Output shaft and last wheel of a servo. Heights are above the servo's base.
- Bearings: 5 × 11 × 4 mm from 16 to 20; 6.35 × 12.7 × 3.175 mm from 33.8 to 37. The upper one comes off over the top by hand.
- O-ring on the upper journal at 37.5.
- Driver: 10 teeth, module 0.5, 20 degrees, shift +0.4, centres 10.5 mm, from 26.65 to 31.15. Reduction 3.2:1.
- Wheels on the driver's axis: radius 7.23 mm from 23.4 to 24.6; 6.64 mm from 31.15 to 33.6.
- Case stop: flat ends at ±119 degrees, from 5.85 mm radius outwards, 25 to 26.5 high. Travel 210 degrees.
- Horn: 25-tooth spline, 5.94 mm, from 38.9 to 42.6; M3 screw.
- Magnet carrier below 14.8: 2.9 mm plug, 3 mm long, key 1.5 × 0.8 mm.
- Stall 2.45 N·m, 98 N on the horn.
- 3,000 a year.

Shaft, wheel, stop and spline all carry 2.45 N·m, so I make them one piece with no joint to slip: 420 stainless steel, turned, milled, hobbed, hardened, and ground on the journals.

- **Wheel:** 32 teeth, shift -0.4, 4.3 mm wide. The teeth carry 2.45 / 0.008 = 306 N.
- **Stop:** a dog under the wheel, three teeth wide and 28 degrees across, turns 105 degrees each way. Its contact of 2.6 mm² at 6.8 mm radius takes 360 N, or 138 MPa.
- **Neck and hub:** 6 mm and 7.2 mm across, each at least 0.2 mm clear of the wheel beside it. R0.5 fillets ease the steps.
- **Journals:** 0.01 mm under the bearing bores, to slide by hand. A 30 degree cone above the upper one lets the O-ring ride up.
- **Spline:** 90 degree vees to a 5.3 mm root. Round the M3 thread the torsion is 93 MPa.
- **Lower end:** a 3 mm hole with a 1.6 mm keyway fixes the magnet's angle to the dog.

CAD program (CadQuery, mm):

```python
"""Output gear."""

import cadquery as cq
from math import acos, cos, pi, radians, sin, tan


class Gear:
    def __init__(self, module, teeth, shift, backlash):
        self.module, self.teeth, self.shift, self.backlash = module, teeth, shift, backlash


class Bearing:
    def __init__(self, bore, width):
        self.bore, self.width = bore, width


upper_seam_z = 24
boss_z = 38.4
spline_tip_z = 42.6
rim_height = 1
pressure_angle, shift, backlash = 20, 0.4, 0.02
output_wheel = Gear(0.5, 32, -shift, backlash)
output_width = 4.3
pinion_1_length = 3.1
gear_chamfer = 0.1
flange = 0.3
shim_thickness = 0.1
shim_float = 0.05
deck_z = 23.1
gear_1_z = deck_z + flange
shim_z = gear_1_z + pinion_1_length + shim_float
gear_3_z = shim_z + shim_thickness
rim_z = upper_seam_z + rim_height
upper_bearing, lower_bearing = Bearing(6.35, 3.175), Bearing(5, 4)  # R188 and MR115ZZ
journal_play = 0.01
upper_seat_z = 37
lower_bearing_z = 16
upper_bearing_z = upper_seat_z - upper_bearing.width
upper_journal_d, lower_journal_d = upper_bearing.bore - journal_play, lower_bearing.bore - journal_play
shaft_end_z, hub_d, neck_d, shaft_float = 14.8, 7.2, 6, 0.1
output_wheel_z = gear_3_z
spline_teeth, spline_d, spline_root_d, spline_vee, spline_length = 25, 5.94, 5.3, 90, 3.7  # 25T servo horn spline
spline_chamfer, shaft_chamfer, hub_fillet = 0.5, 0.3, 0.5
horn_screw_d, horn_screw_pitch, horn_tap_depth, horn_drill_depth, horn_mouth_d = 3, 0.5, 6, 7.5, 4  # M3 horn screw
seal_lead_angle = 30
journal_end_z = boss_z - (upper_journal_d - spline_d) / 2 / tan(radians(seal_lead_angle))
dog_r, dog_half_angle, dog_corner, dog_gap = 8.1, 14, 2.5, 0.15  # it is three teeth wide
dog_z = rim_z + dog_gap
holder_hole_d = 3
holder_hole_depth = 3.5
keyway_width = 1.6
keyway_depth = 1


def level(z):
    return cq.Workplane("XY", origin=(0, 0, z))


def polar(r, angle):
    return r * cos(angle), r * sin(angle)


def ring_of(tool, count, start_angle=0):
    """Copies of a solid, turned about Z."""
    return (
        cq.Workplane("XY")
        .polarArray(0, start_angle, 360, count)
        .eachpoint(lambda loc: tool.val().moved(loc))
    )


def tip_d(gear):
    return gear.module * (gear.teeth + 2 + 2 * gear.shift)


def root_d(gear):
    return tip_d(gear) - 4.5 * gear.module


def base_d(gear):
    return gear.module * gear.teeth * cos(radians(pressure_angle))


def half_tooth(gear, r):
    """Half the angle that an involute tooth fills at radius r, in radians."""
    pressure, roll = radians(pressure_angle), acos(min(base_d(gear) / 2 / r, 1))
    thickness = gear.module * (pi / 2 + 2 * gear.shift * tan(pressure)) - gear.backlash
    return thickness / (gear.module * gear.teeth) + tan(pressure) - pressure - tan(roll) + roll


def tooth_gaps(gear, z, height):
    """All the gaps of a gear, with rounded roots; a tooth stands on +X."""
    root, outside = root_d(gear) / 2, tip_d(gear) / 2 + 0.1 * gear.module
    start = max(base_d(gear) / 2, root + 0.3 * gear.module)
    radii = [start + (outside - start) * k / 4 for k in range(5)]
    left = [polar(r, pi / gear.teeth - half_tooth(gear, r)) for r in radii]
    right = [(x, -y) for x, y in left]
    gap = (
        level(z)
        .spline(left)
        .threePointArc((outside, 0), right[-1])
        .spline(right[::-1])
        .threePointArc((root, 0), left[0])
        .close()
        .extrude(height)
    )
    return ring_of(gap, gear.teeth, 180 / gear.teeth)


def output_outline():
    """The output gear as turned, (radius, height above the base), from the lower end up."""
    lower, upper, tip, spline_r = lower_journal_d / 2, upper_journal_d / 2, tip_d(output_wheel) / 2, spline_d / 2
    lower_shoulder, upper_shoulder = lower_bearing_z + lower_bearing.width, upper_bearing_z - shaft_float
    wheel_top, c, g = output_wheel_z + output_width, shaft_chamfer, gear_chamfer
    return [(lower - c, shaft_end_z), (lower, shaft_end_z + c), (lower, lower_shoulder), (neck_d / 2, lower_shoulder),
            (neck_d / 2, dog_z), (dog_r, dog_z), (dog_r, output_wheel_z),
            (tip - g, output_wheel_z), (tip, output_wheel_z + g), (tip, wheel_top - g), (tip - g, wheel_top),
            (hub_d / 2, wheel_top), (hub_d / 2, upper_shoulder), (upper, upper_shoulder), (upper, journal_end_z), (spline_r, boss_z),
            (spline_r, spline_tip_z - spline_chamfer), (spline_r - spline_chamfer, spline_tip_z)]


hub_corners = [(hub_d / 2, output_wheel_z + output_width), (neck_d / 2, dog_z)]


def output_dog(height):
    """The dog points along +X at neutral."""
    half_angle = radians(dog_half_angle)
    sector = (
        level(dog_z)
        .moveTo(0, 0)
        .lineTo(*polar(dog_r, -half_angle))
        .threePointArc((dog_r, 0), polar(dog_r, half_angle))
        .close()
        .extrude(height)
    )
    return (
        level(dog_z)
        .circle(hub_d / 2)
        .extrude(height)
        .union(sector)
        .edges("|Z")
        .edges("<X")
        .fillet(dog_corner)
    )


def spline_groove():
    """One vee of the spline, on +X; it runs out just above the O-ring's cone."""
    root, depth = spline_root_d / 2, (spline_d - spline_root_d) / 2 + gear_chamfer
    half_width, full_z = depth * tan(radians(spline_vee / 2)), spline_tip_z - spline_length
    runout = cq.Plane(origin=(root, 0, full_z), xDir=(0, 1, 0), normal=(full_z - boss_z, 0, depth))
    return (
        level(upper_seat_z)
        .polyline([(root, 0), (root + depth, -half_width), (root + depth, half_width)])
        .close()
        .extrude(spline_tip_z - upper_seat_z)
        .cut(cq.Workplane(runout).rect(10, 10).extrude(-10))
    )


gear = (
    cq.Workplane("XZ")
    .polyline([(0, shaft_end_z), *output_outline(), (0, spline_tip_z)])
    .close()
    .revolve(360, (0, 0, 0), (0, 1, 0))
    .edges("%CIRCLE")
    .filter(lambda e: any(abs(e.radius() - r) + abs(e.Center().z - z) < 0.001 for r, z in hub_corners))
    .fillet(hub_fillet)
)

dog_height = output_wheel_z - dog_z
gear = gear.cut(level(dog_z).circle(tip_d(output_wheel) / 2).extrude(dog_height).cut(output_dog(dog_height)))
gear = gear.cut(tooth_gaps(output_wheel, dog_z, output_wheel_z + output_width - dog_z))
gear = gear.cut(ring_of(spline_groove(), spline_teeth))

gear = (
    gear.faces(">Z")
    .workplane(origin=(0, 0, 0))
    .cskHole(horn_screw_d, horn_mouth_d, 90, horn_tap_depth)
    .faces(">Z")
    .workplane(origin=(0, 0, 0))
    .hole(horn_screw_d - horn_screw_pitch, horn_drill_depth)
    .faces("<Z")
    .workplane(origin=(0, 0, 0))
    .hole(holder_hole_d, holder_hole_depth)
    .cut(level(shaft_end_z).box(lower_journal_d, keyway_width, keyway_depth, centered=(False, True, False)))
)

result = gear
```
